Between a robot's skirt and chest sits a slim cover that hides the column and its cables. It carries no load but touches and knocks. Sizes in mm; heights from the floor, x and y from the upright axis, front at -y.

- It stands on the skirt's top at height 924.
- M4 threads lie in a ring just below: (±45, ±52) and (±79, -24).
- Two screw heads, 14 across, reach height 924.4 at (±62, 0).
- The column is 80 x 40, with cables to y = ±30. The cover comes down over them from above.
- The chest's hem is at 1,024 at sides and back and arches to 1,056 at the front. Inside, at 1,024, it is 105 to each side, 98 to the front and 83 to the back.
- The chest is fitted later and must not touch it.
- 60 a year.

A closed, doubly curved tube with a floor would need a split tool. At 60 a year I sinter it in PA12 and paint it.

The floor has a 144 x 72 opening. That passes the column and cables and also clears the two screw heads, which reach x = 69. Six 4.5 mm holes round it take M4 screws. The top is fully open, so a long driver reaches them from above before the chest goes on.

The sides draw in to 182 mm at their narrowest and widen again upward, staying inside the chest's hem with at least 2 mm to spare. The rim ends at 1,064. It therefore laps 8 mm behind the hem's arch at the front and 40 mm at the sides, and no gap shows the inside.

Wall and floor are 3 mm, stiff enough for hands. Nothing ties the rim to the chest, so the chest can be removed alone.

The part in CadQuery (millimetres):

```python
"""Waist."""

import math
import cadquery as cq

BOTH = 1, -1  # the robot faces -y; its left arm is at +x
FAR = 400


def grid(a, b, centre=(0, 0)):
    """The four corners of a hole pattern, a and b from its centre."""
    return [(centre[0] + i * a, centre[1] + j * b) for i in BOTH for j in BOTH]


WAIST_ROWS = [(918, 108, -96, 93, 2.2), (934, 97, -92, 86, 2.2), (950, 92, -90, 82, 2.2), (973, 91, -89, 80, 2.2), (1004, 94, -92, 79, 2.2),
              (1025, 100, -96, 81, 2.3), (1070, 113, -105, 86, 2.35)]
WALL = 3
SKIRT_Z1 = 924
HIP_Y = -36
WAIST_Z1 = 1064
CLEAR = {2: 2.4, 2.5: 2.9, 3: 3.4, 4: 4.5, 5: 5.5, 6: 6.6, 8: 9}  # clearance holes
WAIST_WAY, WAIST_SCREWS = (144, -2 * HIP_Y), [*grid(45, 52), (79, -24), (-79, -24)]
WAIST_WAY_CORNER = 10


def eased(rows, count):
    """Rows at even steps, on curves that pass through the given ones without overshoot."""
    rows = [(*r, 0)[:6] for r in rows]
    steps = [math.hypot(b[0] - a[0], max(abs(v - u) for u, v in zip(a[1:4], b[1:4]))) for a, b in zip(rows, rows[1:])]
    rates = [[(v - u) / h for u, v in zip(a, b)] for a, b, h in zip(rows, rows[1:], steps)]
    slopes = [rates[0], *([2 * p * q / (p + q) if p * q > 0 else 0 for p, q in zip(a, b)] for a, b in zip(rates, rates[1:])), rates[-1]]
    out = []
    for i in range(count):
        s, k = i * sum(steps) / (count - 1), 0
        while k < len(steps) - 1 and s > steps[k]:
            s, k = s - steps[k], k + 1
        t, h = s / steps[k], steps[k]
        out.append([(1 + 2 * t) * (1 - t) ** 2 * a + t * (1 - t) ** 2 * h * p + t * t * (3 - 2 * t) * b + t * t * (t - 1) * h * q
                    for a, b, p, q in zip(rows[k], rows[k + 1], slopes[k], slopes[k + 1])])
    return out


def inset(rows, wall):
    """The rows moved in by wall, square to the surface."""
    out = []
    for k, (z, half, front, back, full, x) in enumerate(rows):
        a, b = rows[max(k - 1, 0)], rows[min(k + 1, len(rows) - 1)]
        leans = [way * (b[i] - a[i]) / (b[0] - a[0]) for i, way in ((1, 1), (2, -1), (3, 1))]
        rise = wall * math.sin(math.atan(sum(leans) / 3))
        side, fore, aft = [wall * math.hypot(1, lean) - rise * lean for lean in leans]
        out.append((z + rise, half - side, front + fore, back - aft, full, x))
    return out


def section(z, half, front, back, full, x):
    """One level of a sculpted body: eight cubic arcs that run into each other."""
    def spot(turn):
        c, s = math.sin(turn), math.cos(turn)
        r = (abs(c) ** full + abs(s) ** full) ** (-1 / full)
        return cq.Vector(x + half * r * c, (front + back) / 2 + (back - front) / 2 * r * s, z)
    turns = [(k + 0.5) * math.pi / 4 for k in range(9)]
    handle = [(spot(t + 0.01) - spot(t - 0.01)) * (50 * 4 / 3 * math.tan(math.pi / 16)) for t in turns]
    return cq.Wire.assembleEdges([cq.Edge.makeBezier([spot(a), spot(a) + p, spot(b) - q, spot(b)])
                                  for a, b, p, q in zip(turns, turns[1:], handle, handle[1:])])


def body(rows, wall=0, count=26):
    """A smooth solid through rows; with wall, the room inside it."""
    levels = eased(rows, count)
    return cq.Workplane(obj=cq.Solid.makeLoft([section(*r) for r in (inset(levels, wall) if wall else levels)]))


def block(width, depth, z0, z1):
    """A box about the z axis, from z0 to z1."""
    return cq.Workplane("XY", origin=(0, 0, z0)).box(width, depth, z1 - z0, centered=(True, True, False))


def make_waist():
    outside = body(WAIST_ROWS, 0, 12).intersect(block(2 * FAR, 2 * FAR, SKIRT_Z1, WAIST_Z1))
    room = body(WAIST_ROWS, WALL, 12).intersect(block(2 * FAR, 2 * FAR, SKIRT_Z1 + WALL, SKIRT_Z1 + 3 * FAR))
    way = block(*WAIST_WAY, SKIRT_Z1 - 1, SKIRT_Z1 + 2 * WALL).edges("|Z").fillet(WAIST_WAY_CORNER)
    screws = (cq.Workplane("XY", origin=(0, 0, SKIRT_Z1))
              .pushPoints(WAIST_SCREWS).circle(CLEAR[4] / 2).extrude(WALL))
    return outside.cut(room).cut(way).cut(screws)


result = make_waist()
```
